Design one housing that serves both the steering pivots and the wheel axles of a farm robot: eight a machine, 160 a year.

Datum is the mounting face.
- It sits on a steel plate at least 12.7 mm thick with a 76.1 mm hole (76.4 at the axles). Four M10 bolts come through the plate on a 98 mm circle.
- Two taper roller bearings 32008 (40 × 68 × 19) have their cones' back faces outward, at 3 and 76 mm above the face.
- A 55 × 68 × 8 lip seal lies outside each bearing, the lower one reaching into the plate's hole.
- Spacers of 46 mm diameter turn between the cones.
- A rotating cap passes 84.5 mm above the face.
- Walls stand 62 mm from the axis on two sides.

Worst load is a tilting moment of 1.46 kNm. Mud and hosing are normal.

With the cones' backs outward, the bearings' load centres lie about 4 mm inside those faces, so 73 - 8 = 65 mm apart. The moment acts between them, so each bearing sees about 1,460 / 0.065 = 22.5 kN. The cup itself is 14.5 mm wide, so its seat sees 22,500 / (68 × 14.5) = 23 MPa, easy for S355.

Everything is round, so the housing is turned from bar in two chuckings. Each end has one 67.96 mm bore for both cup and seal, which gives the cups a light press fit. Between them a 60 mm bore leaves a 4 mm shoulder for each cup's back. It also clears the 46 mm spacers.

The body is 78 mm across, a 5 mm wall round the cups. It stops at 84 mm, just under the cap. A 76 mm pilot, 5 mm deep, centres the housing in the plate and surrounds the lower seal.

The flange is 120 mm across, 2 mm clear of the walls on either side. It is 12 mm thick and tapped M10, so no nuts are needed beside the body.

The model, in CadQuery:

```python
"""Bearing housing. Carries a kingpin or an axle; z = 0 is the flange's face."""

import cadquery as cq

BEARING, SEAL, CUP_GRIP = (40, 68, 19), (55, 68, 8), 0.04
HOUSING_D, HOUSING_H, HOUSING_PILOT, HOUSING_FLANGE, HOUSING_PCD = 78, 84, (76, 5), (120, 12), 98
BEARING_LOW, BEARING_HIGH = SEAL[2] - HOUSING_PILOT[1], HOUSING_H - SEAL[2]  # the outer faces of the pair

seat, (pilot, deep), (flange, thick) = (BEARING[1] - CUP_GRIP) / 2, HOUSING_PILOT, HOUSING_FLANGE
low, high, top = BEARING_LOW + BEARING[2], BEARING_HIGH - BEARING[2], HOUSING_H

profile = [
    (seat + 1, -deep), (pilot / 2 - 0.5, -deep), (pilot / 2, 0.5 - deep), (pilot / 2, 0),
    (flange / 2 - 1, 0), (flange / 2, 1), (flange / 2, thick - 1), (flange / 2 - 1, thick),
    (HOUSING_D / 2, thick), (HOUSING_D / 2, top - 1), (HOUSING_D / 2 - 1, top),
    (seat + 1, top), (seat, top - 1), (seat, high), (seat - 4, high),
    (seat - 4, low), (seat, low), (seat, 1 - deep),
]
part = cq.Workplane("XZ").polyline(profile).close().revolve(360, (0, 0, 0), (0, 1, 0))

holes = cq.Workplane("XY").polarArray(HOUSING_PCD / 2, 45, 360, 4).circle(10 / 2).extrude(thick)

result = part.cut(holes)
```
